A touch panel sits in a sheet steel box beside a glovebox. The box hangs by one side wall on a swivel arm, and this part backs up that wall from inside.

- **Box:** 1.5 mm painted steel, 300 mm wide. Inside it is 247 mm high and 70.5 mm deep from its open mouth to the back, with 1.5 mm bend radii.
- **Arm:** its end face lies against the outside of the wall. Two M6 bolts pass from inside the box into it, 51 mm behind the mouth, one 42 mm above and one 28 mm below the box's mid-height.
- **Load:** the box with its contents weighs about 3.5 kg, with its centre 150 mm from the wall. A user may lean on the far edge with 100 N, 300 mm from the wall.
- **Surroundings:** dry laboratory air.
- **Yearly need:** 300.

The two bolts would pull on 1.5 mm sheet alone, so the load has to be spread over the whole side wall. A flat bar of S235, 6 mm thick, does that. It is laser cut, welded into the box and painted with it.

The moment is 100 N x 0.3 m plus 34 N x 0.15 m, about 35 N m. If the bar carried it alone to its two ends, it would see 35,000 / 242 x 93 = 13,400 N mm at the lower bolt. Its section there is 176 mm³, so the stress is 76 MPa, a third of yield. A strip of the wall's own thickness would see sixteen times as much.

The bar is 242 mm long, so it backs nearly the whole height of the wall and stays 2.5 mm off the box's top and bottom. Its width of 36 mm, centred on the bolts, is the most that clears the bend at the back. The 6.6 mm holes give the M6 bolts normal play.

The model, in CadQuery:

```python
"""Panel spine."""

import cadquery as cq

HMI_H = 250
HMI = cq.Vector(842, 50, 1657)
HMI_PIVOT = cq.Vector(651, 101, 1664)
ARM_SCREW_ZS = (-35, 35)
HMI_TAB_T = 6
CLEAR = {4: 4.5, 5: 5.5, 6: 6.6, 8: 9}  # ISO 273 medium

result = (
    cq.Workplane("XY")
    .box(36, HMI_H - 8, HMI_TAB_T, centered=(True, True, False))
    .edges("|Z")
    .fillet(3)
    .faces(">Z")
    .workplane(origin=(0, 0, 0))
    .pushPoints([(0, HMI_PIVOT.z + z - HMI.z) for z in ARM_SCREW_ZS])
    .hole(CLEAR[6])
)
```
